A fire water cannon hangs from a fixed 40 mm stem, and its cover turns below. This fixed piece keeps drips from the pipe out of the cover's opening and holds the supply socket.

Datum: the stem's axis and the mounting plane formed by the upper ends of four M4 posts, on a 60 mm circle at 45°.

- The cover's rim, 113 mm outside, turns 4 mm below the plane; the cover's top face lies 15 mm below.
- A plug 41 mm from the axis fills the space from 4 mm below the plane downward.
- A rubber V-ring on the stem seals on the upper face, out to 50 mm diameter.
- The socket has an M19 thread, a 23 mm flange inside and a nut outside. Its solder cups reach 9 mm back, and the leads need 15 mm more to bend.
- No water may stand on the socket.
- The pipe's lock nut starts 91 mm above the plane.
- It must resist flame. 800 a year.

The piece works as an umbrella. Its mouth is 126 mm across, so it overhangs the 113 mm rim by more than 6 mm all round. The skirt reaches 11.8 mm below the mounting plane. It laps the rim by 7.8 mm and still stays 3.2 mm clear of the turning cover.

The socket sits in the upright wall of a pod, 36 × 32 mm and 31 mm high, beside the stem. Water runs down past it, and about 17 mm stays free behind the solder cups.

I mould it in flame-retardant ABS with 2.2 mm walls and 1° of draft. Cup and pod open the same way, so a two-part mould is enough. The socket's 19.5 mm hole crosses that direction and is drilled afterwards. The 41 mm stem hole leaves 0.5 mm all round, which the V-ring covers.

CAD program (CadQuery, mm):

```python
"""Cable cup, drawn upside down: z = 0 is its upper face in use, +z points down, and the mounting plane lies at z = 2.2."""

import math
import cadquery as cq

CLEAR = {2: 2.4, 3: 3.4, 4: 4.5, 5: 5.5}  # clearance holes


def sin(angle):
    return math.sin(math.radians(angle))


def cos(angle):
    return math.cos(math.radians(angle))


def tan(angle):
    return math.tan(math.radians(angle))


def circle_of(diameter, count, start=0):
    return [(diameter / 2 * cos(start + 360 * k / count), diameter / 2 * sin(start + 360 * k / count)) for k in range(count)]


SMALL_DRAFT = 1
CUP_D = 126
CUP_T = 2.2
CUP_H = 14
CUP_R = 10
CUP_HOLE = 41
CUP_POSTS = circle_of(60, 4, 45)
POD, POD_Y, POD_R, POD_EDGE, POD_BLEND = (36, 32, 31), 44, 5, 4, 1  # behind the stem: it holds the socket in an upright wall, with room for its leads to bend
SOCKET_DROP = 15
SOCKET_HOLE = 19.5
SOCKET_WALL = cq.Plane(
    origin=(0, POD_Y + POD[1] / 2 - SOCKET_DROP * tan(SMALL_DRAFT), -SOCKET_DROP),
    xDir=(1, 0, 0),
    normal=(0, cos(SMALL_DRAFT), -sin(SMALL_DRAFT)),
)


def cup_body(inset, top=CUP_H):
    """The cable cup and its pod as a solid: their skin, or with an inset the room inside."""
    radius = CUP_D / 2 - inset - (CUP_H - inset) * tan(SMALL_DRAFT)
    width, length = [size - 2 * (inset + (POD[2] - inset) * tan(SMALL_DRAFT)) for size in POD[:2]]
    body = (
        cq.Workplane("XZ")
        .polyline([(0, inset), (radius, inset), (radius + (top - inset) * tan(SMALL_DRAFT), top), (0, top)])
        .close()
        .revolve(360, (0, 0, 0), (0, 1, 0))
        .faces("<Z")
        .edges()
        .fillet(CUP_R - inset)
    )
    outline = cq.Sketch().rect(width, length).vertices().fillet(POD_R - inset)
    pod = (
        cq.Workplane("XY", origin=(0, POD_Y, inset - POD[2]))
        .placeSketch(outline)
        .extrude(POD[2] - inset + CUP_R, taper=-SMALL_DRAFT)
    )
    body = body.union(pod)
    if not inset:
        # the seam where the pod meets the cup
        seam = cq.selectors.BoxSelector((-POD[0], 0, -1), (POD[0], CUP_D / 2, CUP_R), boundingbox=True)
        body = body.edges(seam).fillet(POD_BLEND)
    return body.faces("<Z").edges().fillet(POD_EDGE - inset)


def cup_moulding():
    holes = (
        cq.Workplane("XY")
        .circle(CUP_HOLE / 2)
        .pushPoints(CUP_POSTS)
        .circle(CLEAR[4] / 2)
        .extrude(CUP_H)
    )
    return cup_body(0).cut(cup_body(CUP_T, CUP_H + 1)).cut(holes)


socket_hole = cq.Workplane(SOCKET_WALL).circle(SOCKET_HOLE / 2).extrude(-(CUP_T + 1))

result = cup_moulding().cut(socket_hole)
```
